The arm of a 600 mm immersion blender needs its long outer member, which carries the bell and houses the drive shaft. Counting from its lower end, a foot hub with a 37.4 mm shank enters 13.5 mm and is welded on; at 497.5 mm the shoulder of a top hub bears on the upper end, its 37.58 mm shank pressed in 38 mm deep and sealed by an O-ring near its tip; and at 243.5 mm a 36.6 mm bearing carrier, put in from the top, rests on a 3 mm O-ring on a 32.2 mm root that wants a fifth of squeeze. A collar with a 40.5 mm bore slides along the outside; 50 N acts sideways 68.5 mm below the lower end, hot soup and 0.3 bar act on it, and the yearly need is 4,000.

The carrier's O-ring settles the bore: a fifth off 3 mm leaves 2.4 mm, and 32.2 + 2 × 2.4 = 37 mm. The collar allows 40 mm outside, so drawn 304 tube of 40 x 1.5 mm fits both and needs no machining along its length.

Only the ends are machined. Both are bored to 37.5 mm, 14.5 mm deep at the foot and 39 mm at the top, because a drawn bore varies too much to centre a hub or to hold a press fit. The top hub is then 0.08 mm tight at the middle of the tolerances.

O-rings have to pass the top end, so its mouth opens to 38.5 mm, and every step in the bore is a 15° cone that squeezes rubber without cutting it. The outer top edge has a 0.3 mm chamfer.

The bored top end is the weakest length: 50 N × 566 mm = 28 Nm over 1,430 mm³ is 20 MPa in bending, far below the steel's yield. The press fit adds about 350 MPa of hoop stress, more than soft 304 takes without yielding, so its hold is to be tested.

CAD program (OpenSCAD, mm):

```openscad
// Tube.

$fn = 96;

ARM = 600;  // heights on the arm count from the floor, those in the motor unit from the top of the collar
LEDGE_Z = -34;
TUBE_D = 40;
TUBE_Z = 68.5;

// drawn tube, bore within 0.2, both ends bored
TUBE_WALL = 1.5;
TUBE_TOP = ARM + LEDGE_Z;
TUBE_SEAT = 37.5;
TUBE_MOUTH = 38.5;
LEAD_IN = 15;

SHANK_LONG = 38;
FOOT_TOP = 82;
TUBE_BORE = TUBE_D - 2 * TUBE_WALL;

TUBE_LONG = TUBE_TOP - TUBE_Z;

// The bored end of the tube as corners [r, depth], with lead-ins for the O-rings at its mouth and its floor.
function tube_end(deep) =
    let (
        mouth = (TUBE_MOUTH - TUBE_SEAT) / 2 / tan(LEAD_IN),
        floor_lead = (TUBE_SEAT - TUBE_BORE) / 2 / tan(LEAD_IN)
    )
    [
        [TUBE_MOUTH / 2, 0],
        [TUBE_SEAT / 2, mouth],
        [TUBE_SEAT / 2, deep],
        [TUBE_BORE / 2, deep + floor_lead]
    ];

TUBE_FOOT = tube_end(FOOT_TOP - TUBE_Z + 1);
TUBE_HEAD = tube_end(SHANK_LONG + 1);
TUBE_EDGE = 0.3;

outside = [
    [TUBE_D / 2, 0],
    [TUBE_D / 2, TUBE_LONG - TUBE_EDGE],
    [TUBE_D / 2 - TUBE_EDGE, TUBE_LONG]
];

module tube() {
    rotate_extrude()
        polygon(concat(
            outside,
            [for (p = TUBE_HEAD) [p[0], TUBE_LONG - p[1]]],
            [TUBE_FOOT[3], TUBE_FOOT[2], [TUBE_SEAT / 2, 0]]
        ));
}

tube();
```
